Behind a cabinet door, this part swings a quarter turn with the handle's spindle and holds the door shut against the frame. Measured from the spindle's axis, the frame's lip starts 41 mm out and is 25 mm wide; its rear face is level with the part's front face. A pull on the door loads the part with 200 N rearward at the lip's edge. The door may stand 2 mm off its seal when the part swings in, and must be drawn home. The spindle's 10 mm square, corners R1.5, stands 2.9 mm out of a 22 mm spacer; an M6 screw clamps the part through a 14 mm washer. Doors may be hinged on either side. Damp air, 100,000 a year.

The reach is 59 mm, so 18 mm lies behind the lip. At the washer's rim, 34 mm from the load, 200 N × 34 mm over 18.6 × 3.42²/6 = 36 mm³ gives 188 MPa. Beside the 10.2 mm square hole I estimate up to 290. S355 steel, at 355, takes that. The thickness of 3.42 mm also stands 0.5 mm proud of the square, so the screw clamps the cam and not the spindle's end.

To draw the door in, the tip's corner is bent back by 20° along a slanting line. Where it first meets the lip, its front face lies 2.6 mm behind the flat. Both corners are bent, so one cam serves either hand.

The tongue is 21 mm wide with a waist of about 18 near the hub. A progressive die pierces, blanks and bends it, with an inside radius of 2.8 mm; then it is tumbled and zinc plated.

The part in CadQuery (millimetres):

```python
"""Cam. A flat tongue; both corners of its tip are bent back, to lead in behind the frame of a door of either hand."""

from math import cos, radians, sin
import cadquery as cq

SQUARE_HOLE = 10.2
SQUARE_R = 1.5
CAM_T, CAM_L, CAM_W, CAM_NECK, CAM_NECK_W, CAM_SHOULDER = 3.42, 59, 21, 10, 17.5, 19
LEAD_L, LEAD_W, LEAD_ANGLE, LEAD_R, K_FACTOR = 18, 9.5, 20, 2.8, 0.38
LEAD_BEND = radians(LEAD_ANGLE) * (LEAD_R + K_FACTOR * CAM_T)
LEAD_LINE = cq.Vector(LEAD_L - CAM_L, CAM_W / 2, 0), cq.Vector(-CAM_L, CAM_W / 2 - LEAD_W, 0)


def polar(r, angle):
    return r * cos(radians(angle)), r * sin(radians(angle))


def cam_blank():
    side = [polar(CAM_W / 2, 105), (-CAM_NECK, CAM_NECK_W / 2), (-CAM_SHOULDER, CAM_W / 2), (-CAM_L, CAM_W / 2)]
    neck = cq.selectors.BoxSelector(
        (-CAM_SHOULDER - 1, -CAM_W, -CAM_T), (-CAM_NECK + 1, CAM_W, 0)
    )
    square = cq.Workplane("XY").rect(SQUARE_HOLE, SQUARE_HOLE).extrude(-CAM_T).edges("|Z").fillet(SQUARE_R)
    return (
        cq.Workplane("XY")
        .polyline(side + [(x, -y) for x, y in reversed(side)])
        .close()
        .extrude(-CAM_T)
        .edges("|Z").edges("<X").fillet(3)
        .edges("|Z").edges(neck).fillet(10)
        .union(cq.Workplane("XY").circle(CAM_W / 2).extrude(-CAM_T))
        .cut(square)
    )


along = (LEAD_LINE[1] - LEAD_LINE[0]).normalized()
outward = cq.Vector(along.y, -along.x, 0)
start = LEAD_LINE[0] - outward * (LEAD_BEND / 2)
hinge = start - cq.Vector(0, 0, CAM_T + LEAD_R)


def bent(shape, share):
    return shape.translate(outward * (-LEAD_BEND * share)).rotate(hinge, hinge - along, -LEAD_ANGLE * share)


def section(share):
    """The cross-section of the flat tongue, at a share of the way through the bend."""
    offset = LEAD_BEND * (share - 0.5)
    x = LEAD_LINE[0].x + offset / outward.x
    y = LEAD_LINE[1].y + offset / outward.y
    return cq.Wire.makePolygon(
        [
            cq.Vector(x, CAM_W / 2, 0),
            cq.Vector(-CAM_L, y, 0),
            cq.Vector(-CAM_L, y, -CAM_T),
            cq.Vector(x, CAM_W / 2, -CAM_T),
        ],
        close=True,
    )


def beyond(origin):
    """All that lies on the corner's side of a line along the bend."""
    return cq.Workplane(cq.Plane(origin, along, outward)).rect(200, 200).extrude(100)


half = cam_blank().intersect(cq.Workplane("XY").box(200, 100, 100, centered=(True, False, True)))
bend = cq.Solid.makeLoft([bent(section(share), share) for share in (0, 0.5, 1)])
corner = half.intersect(beyond(start + outward * LEAD_BEND))

cam = half.cut(beyond(start)).union(bend).union(bent(corner, 1))

result = cam.union(cam.mirror("XZ"))
```
